A hobby servo closes a gripper's fingers through one gear stage. This part is the small gear.

- It meshes with a 15-tooth sector of a 38-tooth gear, of module 1.5 and 25 degrees pressure angle, 14.4 mm wide, at a centre distance of 35.6 mm. The ratio should be a little over 4.
- Datum: the middle of the sector's width, z away from the servo.
- The servo's cross horn is 19 mm across, with arms 4.5 mm wide and 2 mm thick on a round hub of 8.4 mm. Its face is at z −10.3. An M3 × 25 screw on the axis enters the servo's shaft, which is tapped from z −11.5 to −16.3.
- At the far end, a plate from z 8.4 to 12 has a 10.3 mm bearing bore.
- Torque reaches 1.14 N m at the supply's limit; speed is up to 270 degrees a second.
- It is pushed into mesh along its axis, through a 20 mm hole.

Nine teeth give 38/9 = 4.2. At 25 degrees, teeth are undercut below about 11, so I shift the profile outward by 0.25 of the module, and the roots stay full. The shortened tip, 0.85 of the module, keeps a land on each tooth.

The load on a tooth is 1.14 / 0.00675, about 170 N. These teeth and the horn's slots are small and need crisp edges, so the part is printed in tough resin.

At the servo's end is a 19 mm hub, cut by a cross into four jaws. The horn's arms drive these, and the screw only clamps. At the other end a 10 mm journal runs in the plate, so the tooth force doesn't hang on the servo's shaft alone. The screw's head is sunk for most of its height in the journal. The teeth are chamfered at the end that enters the mesh first.

CAD program (CadQuery, mm):

```python
"""Pinion."""

import math
import cadquery as cq


def turned(point, angle, about=(0, 0)):
    """A point given in a frame that stands at 'about' and is turned by 'angle'."""
    c, s = math.cos(math.radians(angle)), math.sin(math.radians(angle))
    return (about[0] + point[0] * c - point[1] * s, about[1] + point[0] * s + point[1] * c)


def polar(radius, angle, about=(0, 0)):
    return turned((radius, 0), angle, about)


PLAY = 0.3  # beside each moving print, and round each print that is pushed in
PIVOT_PLAY = 0.2  # of the horn in its slots, both sides together
LEAD_IN = 0.4
M3_CLEAR = 3.4
HALF_DEPTH = 12  # chassis and fingers are 24 deep
MODULE, PRESSURE_ANGLE, SECTOR_TEETH, PINION_TEETH, BACKLASH = 1.5, 25, 38, 9, 0.25
PINION_SHIFT, PINION_ADDENDUM = 0.25, 0.85  # in modules: nine teeth without undercut, and with a land at their tips
TOOTH, TOOTH_LEAD = 360 / SECTOR_TEETH, 1  # degrees from tooth to tooth; the chamfer at the end that slides into mesh
PINION_ANGLE, PINION_FRONT, PINION_BACK, JOURNAL_D = 6 * TOOTH, 7.7, -8, 10
EAR_T = 2.5
HORN_TOP, HORN_ARM_T, HORN_REACH, HORN_W, HORN_HUB = 16.6, 2, 9.5, 4.5, 8.4
POST_H = 12.4  # under the finger servo's ears
FINGER_SERVO_Z = -HALF_DEPTH - POST_H - EAR_T
PINION_FLOOR = 9.3  # the centre screw bears here


def level(z):
    return cq.Workplane("XY", origin=(0, 0, z))


def gear(plane, height, module, teeth, first=0, shift=0.0, addendum=1.0):
    """A spur gear with a tooth at the angle 'first'."""
    pitch = module * teeth / 2
    base, tip, root = pitch * math.cos(math.radians(PRESSURE_ANGLE)), pitch + (shift + addendum) * module, pitch + (shift - 1.25) * module
    start = max(base, root + 0.45 * module)
    radii = [start + (tip - start) * (i / 4) ** 1.3 for i in range(5)]

    def involute(r):
        angle = math.acos(min(base / r, 1))
        return math.degrees(math.tan(angle) - angle)

    def flank(r, side):
        return side * (90 / teeth + math.degrees((shift * module * math.tan(math.radians(PRESSURE_ANGLE)) - BACKLASH / 4) / pitch) + involute(pitch) - involute(r))

    outline = plane.moveTo(*polar(start, first + flank(start, -1)))
    for k in range(teeth):
        at = first + 360 * k / teeth
        rising = [polar(r, at + flank(r, -1)) for r in radii]
        falling = [polar(r, at + flank(r, 1)) for r in reversed(radii)]
        outline = (
            outline.spline(rising[1:], includeCurrent=True)
            .threePointArc(polar(tip, at), falling[0])
            .spline(falling[1:], includeCurrent=True)
            .threePointArc(polar(root, at + 180 / teeth), polar(start, at + 360 / teeth + flank(start, -1)))
        )
    return outline.close().extrude(height)


def gear_blank(tip, start, end):
    """What a gear's teeth are cut to, between two heights; at 'end' they are chamfered."""
    return (
        cq.Workplane("XZ")
        .polyline([
            (0, start),
            (tip + TOOTH_LEAD, start),
            (tip + TOOTH_LEAD, end - math.copysign(2 * TOOTH_LEAD, end - start)),
            (tip - TOOTH_LEAD, end),
            (0, end),
        ])
        .close()
        .revolve(360, (0, 0), (0, 1))
    )


def horn_outline(play=0.0, reach=HORN_REACH):
    width = HORN_W + 2 * play
    outline = cq.Sketch().circle(HORN_HUB / 2 + play)
    for angle in (45, 135):
        outline = outline.slot(2 * (reach + play) - width, width, angle=angle)
    return outline.clean()


horn_face = FINGER_SERVO_Z + HORN_TOP

teeth = gear(level(PINION_BACK), PINION_FRONT - PINION_BACK, MODULE, PINION_TEETH, PINION_ANGLE + 180, PINION_SHIFT, PINION_ADDENDUM)
blank = gear_blank(MODULE * (PINION_TEETH / 2 + PINION_SHIFT + PINION_ADDENDUM), PINION_BACK, PINION_FRONT)
journal = (
    level(PINION_FRONT)
    .circle(JOURNAL_D / 2)
    .extrude(HALF_DEPTH - PLAY - PINION_FRONT)
    .faces(">Z")
    .edges()
    .chamfer(LEAD_IN)
)

# the hub, whose four jaws take the torque from the servo's cross horn
hub = level(PINION_BACK).circle(HORN_REACH).extrude(-(PINION_BACK - horn_face + HORN_ARM_T))
horn = level(horn_face).placeSketch(horn_outline(PIVOT_PLAY / 2, 2 * HORN_REACH)).extrude(-HORN_ARM_T)

result = (
    teeth.intersect(blank)
    .union(journal)
    .union(hub)
    .cut(horn)
    .faces(">Z")
    .workplane(origin=(0, 0, 0))
    .cboreHole(M3_CLEAR, 2 * 3.1, HALF_DEPTH - PLAY - PINION_FLOOR)
)
```
